A 3.3 kg table robot is picked up by the loudspeaker box on its back; this part joins that box to the steel base plate and houses the battery. Heights count from the plate's top, y backwards from the front screw row. Four M3 screws come up through the plate at x ±32.7, y 0 and 25. The box is 116 mm wide and 60 deep, its underside at height 159 and its back at y 19, with M3 screws at x ±30, heights 183 and 199. The 56 x 38 x 70 pack stands on the plate with its front at y -6, slides out to the rear, and is held by a strap with M3 screws at x ±32.7, height 37, y 34. Connector plates stand beside it from x ±39.5 outward, up to height 75. Above that, the rear cover leaves a slot 113 mm wide. The box may see 60 N up or 50 N backwards. We build 20 a year.

The backward knock governs: 50 N at height 191 makes 9.6 N m at the foot. Pivoting on the rear edge, that pulls about 130 N on each front insert, which a pull test must confirm. Lifting acts 11 mm ahead of the front screws and pulls only about 40 N on each of them.

It is PETG, printed upright.

- The foot is 74 mm wide, which passes between the connector plates. From height 75 it flares to 112 mm under the box.
- The battery bay is 57 mm wide and open to the rear, which leaves legs 8.5 mm thick. Above the strap's seat the legs are 35 mm deep and bend at about 2 MPa, low enough for layers pulled apart.
- The bay ends in a gable, so it prints without support.
- A flange 7 mm thick stands behind the box and takes its four screws.
- Heat-set inserts serve the plate and strap screws. An 18 mm hole above the pack lets cooling air through.

The model, in OpenSCAD:

```openscad
// Mast. z counts from the floor, with the plate's top at z = 47; the front screw row is at y = 97.

$fn = 96;
eps = 0.01;

M3_CLEAR = 3.4;
INSERT_D = 4;
INSERT_L = 4;
BOX_H = 64;
BOX_Y = [56, 116];
BOX_Z = 206;
BOX_MID = BOX_Z + BOX_H / 2;
SPEAKER_FIX = [60, 16];
MAST_W = 112;
MAST_Y = [88, 123];
MAST_FOOT = 74;
MAST_KNEE = 122;
MAST_WALL = 3;
MAST_BACK = [76, 252];  // width and top of the flange behind the box
MAST_FIX = [[32.7, 97], [32.7, 122]];
BATTERY = [56, 38, 70];
BATTERY_Y = 91;
BATTERY_PLAY = 0.5;
STRAP_Y = 131;
STRAP_Z = 84;
PLATE_Z = 47;

MAST_ROUND = 2;
BACK_ROUND = 6;
AIR_D = 18;

foot = MAST_FOOT / 2;
half = MAST_W / 2;
bay = BATTERY[0] / 2 + BATTERY_PLAY;
roof = PLATE_Z + BATTERY[2];
flare = MAST_KNEE + 1.2 * (half - foot);

function both_halves(side) =
    concat(side, [for (i = [len(side) - 1 : -1 : 0]) [-side[i][0], side[i][1]]]);

// An x, z profile extruded from y0 to y1.
module across(y0, y1) {
    translate([0, y1, 0])
        rotate([90, 0, 0])
            linear_extrude(y1 - y0)
                children();
}

// A hole for an M3 heat-set insert, going up from z = 0, with room for the screw's tip.
module insert_hole() {
    translate([0, 0, -eps]) {
        cylinder(d = INSERT_D, h = INSERT_L + eps);
        cylinder(d = M3_CLEAR, h = INSERT_L + 2 + eps);
    }
}

module column() {
    intersection() {
        across(MAST_Y[0] - eps, MAST_Y[1] + eps)
            polygon(both_halves([[foot, PLATE_Z], [foot, MAST_KNEE], [half, flare], [half, BOX_Z]]));
        translate([0, 0, PLATE_Z - eps])
            linear_extrude(BOX_Z - PLATE_Z + 2 * eps)
                offset(r = MAST_ROUND) offset(delta = -MAST_ROUND)
                    translate([-half, MAST_Y[0]])
                        square([MAST_W, MAST_Y[1] - MAST_Y[0]]);
    }
}

module flange() {
    across(BOX_Y[1], MAST_Y[1])
        hull() {
            translate([-MAST_BACK[0] / 2, BOX_Z - eps])
                square([MAST_BACK[0], 1]);
            for (s = [-1, 1])
                translate([s * (MAST_BACK[0] / 2 - BACK_ROUND), MAST_BACK[1] - BACK_ROUND])
                    circle(BACK_ROUND);
        }
}

difference() {
    union() {
        column();
        translate([-foot, MAST_Y[1] - 1, PLATE_Z])
            cube([MAST_FOOT, STRAP_Y - MAST_Y[1] + 1, STRAP_Z + 12 - PLATE_Z]);
        flange();
    }

    // room inside the mast
    across(BATTERY_Y, BOX_Y[1])
        polygon(both_halves([
            [bay, PLATE_Z - eps], [bay, MAST_KNEE - 4],
            [half - MAST_WALL, flare + 2], [half - MAST_WALL, BOX_Z + eps]
        ]));

    // the battery's bay
    across(BOX_Y[1] - 1, STRAP_Y + eps)
        polygon(both_halves([[bay, PLATE_Z - eps], [bay, roof], [2, roof + bay]]));

    // cooling air
    across(MAST_Y[0] - eps, MAST_Y[0] + MAST_WALL + eps)
        translate([0, roof + 11])
            circle(d = AIR_D);

    // speaker screws
    across(BOX_Y[1] - eps, MAST_Y[1] + eps)
        for (sx = [-1, 1], sz = [-1, 1])
            translate([sx * SPEAKER_FIX[0] / 2, BOX_MID + sz * SPEAKER_FIX[1] / 2])
                circle(d = M3_CLEAR);

    for (s = [-1, 1]) {
        // mast screws
        for (p = MAST_FIX)
            translate([s * p[0], p[1], PLATE_Z])
                insert_hole();

        // strap screws
        translate([s * MAST_FIX[0][0], STRAP_Y, STRAP_Z])
            rotate([90, 0, 0])
                insert_hole();
    }
}
```
